- Lets a fitter shift a small switch target inside a gripper jaw, from the jaw's end face, with an ordinary hand tool.
- All depths from that end face, along the spindle's axis:
  - bore 6 mm wide, from 0 to 12 mm;
  - open nest from 12 to 43.5 mm, where the target travels;
  - blind bore 3.9 mm wide, to 47.5 mm.
- The target is a nut, M5 x 0.8, 10 mm long, that can't turn.
- A set screw with a 2.5 mm dog point comes in from the side at 5 mm. It must lock the setting, and keep the spindle in place when slackened.
- Turned by hand; otherwise only vibration, grease and coolant. Nothing may stand out of the end face.
- 300 a year.

A slim screw with a small key socket is easily spoilt by a rough hand, so I use 42CrMo4, turned and threaded, then blackened.

The spindle is 46.5 mm long and sits 0.3 mm below the end face. Its 5.88 mm head turns in the outer bore and a 3.7 mm pilot in the blind one, so both ends are supported and the nut can't bend it. Between them runs the M5 thread; each turn moves the target 0.8 mm. A relief behind the head gives the threading tool its run-out.

The head has a neck 4 mm across and 2.7 mm wide, opposite the set screw. Tightened, the dog bears on the neck's floor and locks the spindle without harming the thread. Slackened, it still stands between the neck's shoulders, with 0.2 mm of play in all, and holds the spindle captive.

The 2 mm hexagon socket is broached 2.5 mm deep over a pilot drilling.

The part in CadQuery (millimetres):

```python
"""Adjusting spindle. z = 0 is the face with the key socket; the thread points down."""

from math import cos, radians, tan
import cadquery as cq

DRILL_POINT = 140
THREAD_LEAD_IN = 0.2
JAW_END = 141.5
SPINDLE_BORE_D = 6
PILOT_BORE_D = 3.9
SPINDLE_PLAY, PILOT_PLAY = 0.12, 0.2
SPINDLE_X = JAW_END - 0.3
SPINDLE_L, SPINDLE_HEAD_L, SPINDLE_PILOT_L = 46.5, 11.6, 4
SPINDLE_D = 5
SPINDLE_RELIEF_D, SPINDLE_RELIEF_W = 3.8, 2
SPINDLE_NECK_D, SPINDLE_NECK_W = 4, 2.7  # the clamping screw's dog bears here, and keeps it captive when slackened
SPINDLE_KEY, SPINDLE_KEY_DEPTH, KEY_PILOT_D, KEY_PILOT_DEPTH = 2, 2.5, 1.95, 3.2
CLAMP_X = 136.5


def point_length(d):
    return d / 2 / tan(radians(DRILL_POINT / 2))


def turned(profile):
    """A solid of revolution about z from its (radius, z) corners."""
    return cq.Workplane("XZ").polyline(profile).close().revolve(360, (0, 0, 0), (0, 1, 0))


def drilled(d, depth):
    """The room of a blind hole that runs down from z = 0 and ends in the drill's point."""
    return turned([(0, 0), (d / 2, 0), (d / 2, -depth), (0, -depth - point_length(d))])


head, pilot = (SPINDLE_BORE_D - SPINDLE_PLAY) / 2, (PILOT_BORE_D - PILOT_PLAY) / 2
thread, thread_end = SPINDLE_D / 2, SPINDLE_PILOT_L - SPINDLE_L
neck, neck_z = SPINDLE_NECK_D / 2, CLAMP_X - SPINDLE_X
relief, relief_end = SPINDLE_RELIEF_D / 2, -SPINDLE_HEAD_L - SPINDLE_RELIEF_W

spindle = turned([
    (0, 0), (head - THREAD_LEAD_IN, 0), (head, -THREAD_LEAD_IN),
    (head, neck_z + SPINDLE_NECK_W / 2), (neck, neck_z + SPINDLE_NECK_W / 2),
    (neck, neck_z - SPINDLE_NECK_W / 2), (head, neck_z - SPINDLE_NECK_W / 2),
    (head, -SPINDLE_HEAD_L), (relief, -SPINDLE_HEAD_L), (relief, relief_end), (thread, relief_end),
    (thread, thread_end + thread - pilot), (pilot, thread_end),
    (pilot, THREAD_LEAD_IN - SPINDLE_L), (pilot - THREAD_LEAD_IN, -SPINDLE_L), (0, -SPINDLE_L),
])
key_socket = cq.Workplane("XY").polygon(6, SPINDLE_KEY / cos(radians(30))).extrude(-SPINDLE_KEY_DEPTH)

result = spindle.cut(key_socket).cut(drilled(KEY_PILOT_D, KEY_PILOT_DEPTH))
```
